Two planetary stages in a toy gear motor share one fixed internal gear, which you are to design. Each kit holds two, so 200,000 a year.

Take the motor's front face as z = 0. The motor is 20.1 mm round with flats 15.1 apart, and a front boss 6.15 across and 1.7 high. Planets have 15 teeth, module 0.4, pressure angle 25°, and orbit at 5.4 mm. They run at z = 1.9 to 4.9 and 6.3 to 9.3. A washer 15.6 across and 0.3 thick lies under the first ones, with its lower face at z = 1.5. A carrier plate 15.4 across turns at z = 9.45 to 10.55.

The housing closes at z = 10.7. There it has two lugs, 2.8 wide and 1.1 deep, between radii 8.6 and 10.3, each in line with the middle of a flat. Its bore narrows from 20.3 at the motor to 20.1 at the front. In one of the kit's two motors the housing also has a round collar, 17.75 across outside and 15.8 inside, which reaches from z = 10.7 down to 9.6 and centres in the ring. Reaction torque reaches 0.16 N m. The gears are greased.

An orbit of 5.4 mm and planets of 15 teeth fix the ring at 2 × 5.4 / 0.4 + 15 = 42 teeth. Cutting internal teeth of module 0.4 one by one is slow, so they are moulded, in acetal, which slides well and holds its size.

The teeth run unbroken from z = 1.5 to 9.3, so both stages share one form and stay in line. About 1 mm of wall is left outside their roots. A floor of 1.5 mm carries the washer, and its 6.25 mm hole centres the ring on the motor's boss.

Two cheeks reach 3 mm down the motor's flats with 0.05 mm of play, and two notches at the front take the housing's lugs. Together they hold the 0.16 N m without a screw. The mouth opens to 17.95 mm for the housing's collar of 17.75, with 0.1 mm of play a side; the carrier plate clears the teeth's tips, at 16.16 mm across, as it is. The teeth's ends are chamfered so that planets find their way in.

The model, in CadQuery:

```python
"""Ring gear."""

import math
import cadquery as cq

DRAFT = 0.9
MOUTH_DRAFT = 2
KEY_DRAFT = 1
PLAY = 0.1  # by which the chamfer's cut runs past the teeth's tips
LEAD = 0.3  # lead-in chamfers
CAN_FLATS = 15.1
CAN_BOSS_D = 6.15
CAN_PLAY = 0.05  # a side, on the motor's flats and round its boss
MODULE, PRESSURE_ANGLE, BACKLASH = 0.4, 25, 0.08
RING_TEETH = 42
RING_D, RING_FLOOR, RING_TEETH_TOP, RING_H, RING_MOUTH_D = 20.1, 1.5, 9.3, 10.7, 17.95
RING_SEAT, CHEEK_T, KEY_W, KEY_H = 3, 1.5, 3, 1.2
SIDES = (-1, 1)


def polar(r, angle):
    return r * math.cos(math.radians(angle)), r * math.sin(math.radians(angle))


def turned(*profile):
    """Revolves (radius, z) points about an upright axis; the ends close on the axis."""
    points = [(0, profile[0][1]), *profile, (0, profile[-1][1])]
    return cq.Workplane("XZ").polyline(points).close().revolve(360, (0, 0), (0, 1))


def gear_outline(teeth, addendum, dedendum, backlash):
    """Involute teeth, the first on +x."""
    r, alpha = MODULE * teeth / 2, math.radians(PRESSURE_ANGLE)
    base, tip, root = r * math.cos(alpha), r + addendum * MODULE, r - dedendum * MODULE
    thick = MODULE * math.pi / 2 - backlash / 2

    def involute(a):
        return math.tan(a) - a

    def half(q):
        return math.degrees(thick / (2 * r) + involute(alpha) - involute(math.acos(base / q)))

    middle = (root + tip) / 2
    outline = cq.Workplane("XY", origin=(0, 0, RING_FLOOR)).moveTo(*polar(root, -half(root)))
    for k in range(teeth):
        a, b = 360 * k / teeth, 360 * (k + 1) / teeth
        outline = (
            outline.threePointArc(polar(middle, a - half(middle)), polar(tip, a - half(tip)))
            .lineTo(*polar(tip, a + half(tip)))
            .threePointArc(polar(middle, a + half(middle)), polar(root, a + half(root)))
            .lineTo(*polar(root, b - half(root)))
        )
    return outline.close()


flat, tips = CAN_FLATS / 2 + CAN_PLAY, MODULE * (RING_TEETH / 2 - 0.8)

ring = cq.Workplane("XY").circle(RING_D / 2).extrude(RING_H, taper=DRAFT)

for side in SIDES:  # cheeks on the can's flats
    profile = [
        (flat, 0),
        (flat + CHEEK_T, 0),
        (flat + CHEEK_T, -RING_SEAT),
        (flat + LEAD, -RING_SEAT),
        (flat, LEAD - RING_SEAT),
    ]
    cheek = cq.Workplane("YZ").polyline([(side * y, z) for y, z in profile]).close().extrude(4, both=True)
    ring = ring.union(cheek)

ring = ring.cut(gear_outline(RING_TEETH, 1.15, 0.8, -BACKLASH).extrude(RING_H - RING_FLOOR))

# drafted mouth, and the chamfer on the teeth below it
mouth_depth = RING_H - RING_TEETH_TOP
ring = ring.cut(
    turned(
        (RING_MOUTH_D / 2, RING_H),
        (RING_MOUTH_D / 2 - mouth_depth * math.tan(math.radians(MOUTH_DRAFT)), RING_TEETH_TOP),
        (tips + LEAD, RING_TEETH_TOP),
        (tips - PLAY, RING_TEETH_TOP - LEAD - PLAY),
    )
)

# keyway across the rim
key_top = (KEY_W + 0.04) / 2
key_bottom = key_top - KEY_H * math.tan(math.radians(KEY_DRAFT))
ring = ring.cut(
    cq.Workplane("XZ")
    .polyline([(-key_bottom, RING_H - KEY_H), (key_bottom, RING_H - KEY_H), (key_top, RING_H), (-key_top, RING_H)])
    .close()
    .extrude((RING_D + 1) / 2, both=True)
)

# hole for the can's boss, with a chamfer at its mouth
boss_r = CAN_BOSS_D / 2 + CAN_PLAY
result = ring.cut(turned((boss_r + LEAD, 0), (boss_r, LEAD), (boss_r, RING_FLOOR)))
```
